Needed: the link between shoulder and elbow of a carton-handling robot, 80 a year. Every kilogram in it loads the shoulder drive.

Take the shoulder axis as z = 0 and the elbow axis as z = 760; both run along y. The link lies on the -y side of both reducers.
- Shoulder reducer: output 150 mm across, end face at y = -135, twelve M12 on a 110 circle. Its fixed case ends at y = -128.
- Elbow reducer: output 104 mm, end face at y = -110, ten M10 on a 70 circle. Its case ends at y = -103.
- A 6 mm dowel stands 8 mm out of each output's end face and clocks the link: on a 130 circle at the shoulder, 15 degrees from +x toward +z, and on a 90 circle at the elbow, at 18 degrees.

Screws go in from the -y side. A 24 mm cable loom climbs the outside in two clamps, then crosses to the elbow's side, where a third clamp on the inner face holds it. Cartons are drawn in close ahead of the arm, so keep x > 60 free between z = 250 and 640.

Peak torque: 2,800 N·m at the shoulder, 1,030 at the elbow. Indoors, dusty.

Low mass and high stiffness point to a closed hollow section. A356 cast in sand round a core gives that in one piece, and 80 a year pays for a pattern but not for a die.

The wall is 10 mm, and no thinner at the rims of the hubs' mouths. The arm bows to the rear, so its front edge stays within x = 48 over the height that cartons need. Three 50 mm holes in the inner face and a 92 x 44 mm slot support the core in the mould. The slot goes right through and lets the loom cross to the elbow.

The slot is also the weakest section. Taken as a box 158 x 86 mm, it sees 2,800,000 / 158,000 mm³ = 18 MPa at full shoulder torque; the rounded corners cut the modulus to about 120,000 mm³, which makes it 23 MPa.

Each hub is milled as a shallow socket for its reducer's output, with 22 and 20 mm of metal under the screws. Open mouths on the outside let the screws in. Raised pads carry the clamps.

Milling the rims of these mouths eats into the outer wall on the side toward the middle of the arm. If the hollow simply followed the outside, about 5 mm would be left there at the shoulder and next to nothing at the elbow. So the hollow is shallower there, which leaves at least 10 mm behind each rim: it reaches only to y = -208 within 98 mm of the shoulder axis, and to y = -172 within 76 mm of the elbow axis.

CAD program (build123d, mm):

```python
"""Lower arm."""

import functools
import math
from bisect import bisect
from collections import namedtuple
from itertools import accumulate
from build123d import *

def ring(circle, count, first=0, about=(0, 0)):
    """Places on a bolt circle."""
    turns = [math.radians(first + 360 * k / count) for k in range(count)]
    return [(about[0] + circle / 2 * math.cos(t), about[1] + circle / 2 * math.sin(t)) for t in turns]


PITCH = {3: 0.5, 4: 0.7, 5: 0.8, 6: 1, 8: 1.25, 10: 1.5, 12: 1.75, 16: 2}
CLEAR = {3: 3.4, 4: 4.5, 5: 5.5, 6: 6.6, 8: 9, 10: 11, 12: 13.5, 16: 17.5}
LEAD_IN, STOCK, DRAFT = 0.4, 3, 1.5
PIN_HOLE = 6.1
PIN_DEPTH = 9
ZERO_MARK, MARK_DEPTH = 3, 1.5  # at each axis two marks meet at zero, where the encoder is set
LOWER_ARM = 760
Motor = namedtuple("Motor", "side length pilot circle screw shaft shaft_length flange key")
LARGE = Motor(130, 215, 110, 145, 8, 22, 55, 12, 6)
MEDIUM = Motor(110, 165, 95, 130, 8, 19, 45, 12, 6)
Cycloid = namedtuple("Cycloid", "flange thick body sunk output height circle screw count out_circle out_screw out_count wall motor")
J2_UNIT = Cycloid(221, 20, 182, 30, 150, 40, 202, 10, 12, 110, 12, 12, 55, LARGE)
J3_UNIT = Cycloid(159, 16, 124, 28, 104, 47, 142, 8, 8, 70, 10, 10, 51, MEDIUM)
CHEEK_OUT = -95
ARM_PARTING, ARM_WALL, HUB_FACE, TOP_FACE, ARM_PAD, RIM_STOCK = -148, 10, -130, -106, -236, 12
ARM_ROWS = [(z, x0, x1, y0, y1, (5, 2.8), ARM_PARTING) for z, x0, x1, y0, y1 in (
    (-118, -118, 118, -208, -131), (20, -119, 116, -216, -131), (130, -130, 78, -226, -131), (250, -150, 30, -231, -131), (380, -156, 6, -232, -131),
    (520, -143, 12, -222, -128), (640, -112, 48, -202, -118), (745, -90, 86, -180, -108), (848, -88, 88, -172, -108))]
ARM_HOLES, ARM_HOLE = [(-52, 215), (-75, 370), (-66, 520)], 50
ARM_SLOT, ARM_SLOT_SIZE = (-36, 618), (92, 44)
ARM_CLIPS, LOOP_CLIP, LOOP_TURN, LOOP_PAD = [(-30, 130), (-72, 500)], (-84, 664), 45, -110
LOOP_SEAT, LOOP_SCREW = (ring(2 * reach, 1, LOOP_TURN, LOOP_CLIP) for reach in (8, 24))
ARM_PADS, ARM_BOSS = [(-108, 265, -14), (-118, 440, 4)], (0, 174)  # raised on the inner face: place and lean
HUB_OPENINGS = [(0, 136, -157, -218), (LOWER_ARM, 92, -130, -182)]  # place, diameter, screw seat, rim
ELBOW_HALF = 63
X, Y, Z = Vector(1, 0, 0), Vector(0, 1, 0), Vector(0, 0, 1)
AXES = {"x": X, "y": Y, "z": Z}
CUT = Mode.SUBTRACT


def across(axis, w):
    return {"x": Plane.YZ.offset(w), "y": Plane.XZ.offset(-w), "z": Plane.XY.offset(w)}[axis]


def point(axis, uv, w):
    return across(axis, w).from_local_coords(uv)


def discs(d, at=((0, 0),)):
    with BuildSketch() as sketch:
        with Locations(*at):
            Circle(d / 2)
    return sketch.sketch


def pads(width, height, radius=0, at=((0, 0),), turn=0):
    with BuildSketch() as sketch:
        with Locations(*at):
            if 2 * radius == height:
                SlotOverall(width, height, rotation=turn)
            elif radius:
                RectangleRounded(width, height, radius, rotation=turn)
            else:
                Rectangle(width, height, rotation=turn)
    return sketch.sketch


def upward(sketch):
    face = sketch.face()
    return face if face.normal_at().Z > 0 else -face


def outline(points):
    """A polygon; a third number rounds that corner."""
    with BuildSketch() as sketch:
        with BuildLine():
            Polyline([p[:2] for p in points], close=True)
        make_face()
        for u, v, radius in (p for p in points if len(p) > 2):
            fillet(sketch.vertices().sort_by_distance((u, v, 0))[0], radius)
    return upward(sketch.sketch)


def prism(axis, sketch, w0, w1, mode=Mode.ADD):
    return extrude([across(axis, w0) * face for face in sketch.faces()], abs(w1 - w0), dir=AXES[axis] * math.copysign(1, w1 - w0), mode=mode)


def drafted(axis, sketch, w0, w1, edge=0, draft=DRAFT):
    """A solid that narrows from w0 to w1, with its far edge rounded."""
    way = AXES[axis] * math.copysign(1, w1 - w0)
    face = across(axis, w0) * sketch.faces()[0]
    with BuildPart() as part:
        extrude(face if face.normal_at().dot(way) > 0 else -face, abs(w1 - w0), taper=draft)
        if edge:
            fillet(part.faces().sort_by(Axis((0, 0, 0), way))[-1].edges(), edge)
    return part.part


def bore(axis, d, w0, w1, at=((0, 0),)):
    prism(axis, discs(d, at), w0, w1, CUT)


def turned(axis, profile, at=(0, 0), mode=Mode.ADD):
    """Revolves (radius, w) about the axis."""
    origin, radial = point(axis, at, 0), Y if axis == "x" else X
    revolve(Plane(origin, radial, radial.cross(AXES[axis])) * outline(profile), Axis(origin, AXES[axis]), mode=mode)


def seat(axis, d, mouth, floor, at=(0, 0)):
    """A bore with a lead-in."""
    step = math.copysign(LEAD_IN, floor - mouth)
    turned(axis, [(0, mouth), (d / 2 + LEAD_IN, mouth), (d / 2, mouth + step), (d / 2, floor), (0, floor)], at, CUT)


def tapped(axis, m, mouth, end, at=((0, 0),), mode=CUT):
    """Blind threads, drilled three pitches deeper."""
    prism(axis, discs(m, at), mouth, end, mode)
    prism(axis, discs(round(m - PITCH[m] + 0.01, 1), at), mouth, end + math.copysign(3 * PITCH[m], end - mouth), mode)


def carrier_pin(unit, about=(0, 0)):
    return ring(unit.out_circle + 20, 1, 180 / unit.out_count, about)


def section(x, y0, y1, z0, z1, n, mid, slope):
    y, half, edges = (y0 + y1) / 2, (y1 - y0) / 2, []
    for high, power in zip((z1 - mid, z0 - mid), n):
        lean = min(slope * abs(high), 0.6 * half)
        turns = [k * math.pi / 400 for k in range(401)]
        rise = [abs(math.sin(t)) ** (2 / power) if 0 < k < 400 else 0 for k, t in enumerate(turns)]
        fine = [Vector(x, y + (half - lean * r) * math.copysign(abs(math.cos(t)) ** (2 / power), math.cos(t)), mid + high * r) for t, r in zip(turns, rise)]
        run = [0, *accumulate((b - a).length for a, b in zip(fine, fine[1:]))]
        spots = [(bisect(run, s := run[-1] * k / 12) - 1, s) for k in range(1, 12)]
        points = [fine[0], *(fine[i] + (fine[i + 1] - fine[i]) * ((s - run[i]) / (run[i + 1] - run[i])) for i, s in spots), fine[-1]]
        ways = [Vector(0, -lean, way * high).normalized() * (run[-1] / 12) for way in (1, -1)]
        edges.append(Edge.make_spline(points, ways, parameters=list(range(13)), scale=False))
    return Wire(edges)


def rounded_end(row, depth, how):
    x, y0, y1, z0, z1, n, mid = row
    y, out = (y0 + y1) / 2, []
    for f in (0.12, 0.2, 0.3, 0.4, 0.5, 0.6, 0.7, 0.8, 0.87, 0.93, 0.97, 0.99, 1):
        fy, fz = {"barrel": (f, 1 - (1 - f) ** 4 * 1.3), "flat": (1, 1)}[how]
        edge = abs(depth) * (1 - f) * (how == "flat")
        out.append((x + depth * (1 - math.sqrt(1 - f * f)), y + (y0 - y) * fy + edge, y + (y1 - y) * fy - edge, mid + (z0 - mid) * fz + edge, mid + (z1 - mid) * fz - edge, n, mid))
    return out


def evenly(rows):
    flat = [(*r[:5], *(r[5] if isinstance(r[5], tuple) else (r[5], r[5])), r[6]) for r in rows]
    steps = [math.hypot(b[0] - a[0], max(abs(v - u) for u, v in zip(a[1:5], b[1:5]))) for a, b in zip(flat, flat[1:])]
    rates = [[(v - u) / h for u, v in zip(a, b)] for a, b, h in zip(flat, flat[1:], steps)]
    slopes = [rates[0], *([2 * p * q / (p + q) if p * q > 0 else 0 for p, q in zip(a, b)] for a, b in zip(rates, rates[1:])), rates[-1]]
    out, count = [], min(max(round(sum(steps) / 15), 20), 40)
    for i in range(count):
        s, k = i * sum(steps) / (count - 1), 0
        while k < len(steps) - 1 and s > steps[k]:
            s, k = s - steps[k], k + 1
        t, h = s / steps[k], steps[k]
        r = [(1 + 2 * t) * (1 - t) ** 2 * a + t * (1 - t) ** 2 * h * p + t * t * (3 - 2 * t) * b + t * t * (t - 1) * h * q for a, b, p, q in zip(flat[k], flat[k + 1], slopes[k], slopes[k + 1])]
        out.append((*r[:5], (r[5], r[6]), r[7]))
    return out


def sculpted(rows, plane, wall=0, start=None, end=None, draft=DRAFT):
    """The body, or with a wall the room inside it. start and end are (depth, "barrel" or "flat"); an end without one is open."""
    rows = [(*r[:6], r[6] if len(r) > 6 else (r[3] + r[4]) / 2) for r in rows]
    rows = [(r[0], r[1] + wall, r[2] - wall, r[3] + wall, r[4] - wall, *r[5:]) for r in rows]
    for way, how in ((1, start), (-1, end)):
        first, rest = (rows[0], rows[1:]) if way > 0 else (rows[-1], rows[-2::-1])
        first = (first[0] + way * (wall if how else -bool(wall)), *first[1:])
        rows = ((rounded_end(first, way * (how[0] - wall), how[1]) if how else [first]) + rest)[::way]
    rows = evenly(rows)
    near = [(rows[max(k - 1, 0)], rows[min(k + 1, len(rows) - 1)]) for k in range(len(rows))]
    steep = [min(math.hypot(1, max(abs(b[1] - a[1]), abs(b[2] - a[2])) / (b[0] - a[0])), 4) for a, b in near]
    return Solid.make_loft([plane * section(*r, math.tan(math.radians(draft)) * s) for r, s in zip(rows, steep)])


ARM_PLANE = Plane((0, 0, 0), Z, Y)
ARM_ENDS = dict(start=(118, "barrel"), end=(88, "barrel"))


@functools.cache
def lower_arm_casting():
    with BuildPart() as part:
        add(sculpted(ARM_ROWS, ARM_PLANE, **ARM_ENDS))
        for (z, opening, _, rim), face, d in zip(HUB_OPENINGS, (HUB_FACE, TOP_FACE), (190, 140)):
            add(drafted("y", discs(d, [(0, z)]), ARM_PARTING, face + STOCK))
            add(drafted("y", discs(opening + 40, [(0, z)]), ARM_PARTING, rim - STOCK, draft=6))
        for x, z in ARM_CLIPS:
            add(drafted("y", pads(76, 40, 14, [(x - 8, z)]), -195, ARM_PAD - STOCK, draft=6))
        add(drafted("y", pads(54, 26, 10, LOOP_SEAT, LOOP_TURN), ARM_PARTING + ARM_WALL, LOOP_PAD + STOCK, draft=4))
        for x, z, lean in ARM_PADS:
            add(drafted("y", pads(24, 60, 8, [(x, z)], -lean), ARM_PARTING, HUB_FACE + STOCK, 2, 4))
        add(drafted("y", discs(38, [ARM_BOSS]), ARM_PARTING, TOP_FACE - 2, 4, 4))
    return part.part


@functools.cache
def lower_arm_room():
    with BuildPart() as part:
        add(sculpted(ARM_ROWS, ARM_PLANE, ARM_WALL, **ARM_ENDS))
        for z, opening, screw_seat, rim in HUB_OPENINGS:
            bore("y", opening + 34, screw_seat - STOCK, TOP_FACE, [(0, z)])
            bore("y", opening + 40 + 2 * ARM_WALL, rim + ARM_WALL, ARM_PAD, [(0, z)])  # keeps a full wall behind the milled rim
    return part.part


def lower_arm_openings():
    """The windows that carry the core, each as long as its print."""
    return [*(drafted("y", discs(ARM_HOLE, [spot]), ARM_PARTING, TOP_FACE + 10) for spot in ARM_HOLES),
            *(drafted("y", pads(*ARM_SLOT_SIZE, 20, [ARM_SLOT]), ARM_PARTING, end) for end in (TOP_FACE + 15, ARM_PAD)),
            *(drafted("y", discs(opening - 2 * STOCK, [(0, z)]), screw_seat - STOCK, rim - 30) for z, opening, screw_seat, rim in HUB_OPENINGS)]


with BuildPart() as part:
    add(lower_arm_casting())
    add([lower_arm_room(), *lower_arm_openings()[:5]], mode=CUT)
    for (z, opening, screw_seat, rim), face, unit, base in zip(HUB_OPENINGS, (HUB_FACE, TOP_FACE), (J2_UNIT, J3_UNIT), (CHEEK_OUT, -ELBOW_HALF)):
        bore("y", unit.flange - 10, face, face + STOCK, [(0, z)])
        bore("y", opening + 40, rim, rim - RIM_STOCK, [(0, z)])
        seat("y", unit.output, face, base - unit.height, (0, z))
        seat("y", opening, rim, screw_seat, (0, z))
        bore("y", CLEAR[unit.out_screw], face, screw_seat, ring(unit.out_circle, unit.out_count, 0, (0, z)))
        tapped("y", 4, rim, rim + 7, ring(opening + 13, 3, 90, (0, z)))
        bore("y", PIN_HOLE, base - unit.height, base - unit.height - PIN_DEPTH, carrier_pin(unit, (0, z)))
        bore("y", ZERO_MARK, face, face - MARK_DEPTH, [(unit.body / 2 + 1, z)])
    for x, z in ARM_CLIPS:
        bore("y", 80, ARM_PAD, ARM_PAD - STOCK, [(x - 8, z)])
        bore("y", 5, ARM_PAD, ARM_PAD + 28, [(x - 24, z)])
    bore("y", 60, LOOP_PAD, LOOP_PAD + STOCK, LOOP_SEAT)
    tapped("y", 5, LOOP_PAD, LOOP_PAD - 10, LOOP_SCREW)

result = part.part
```
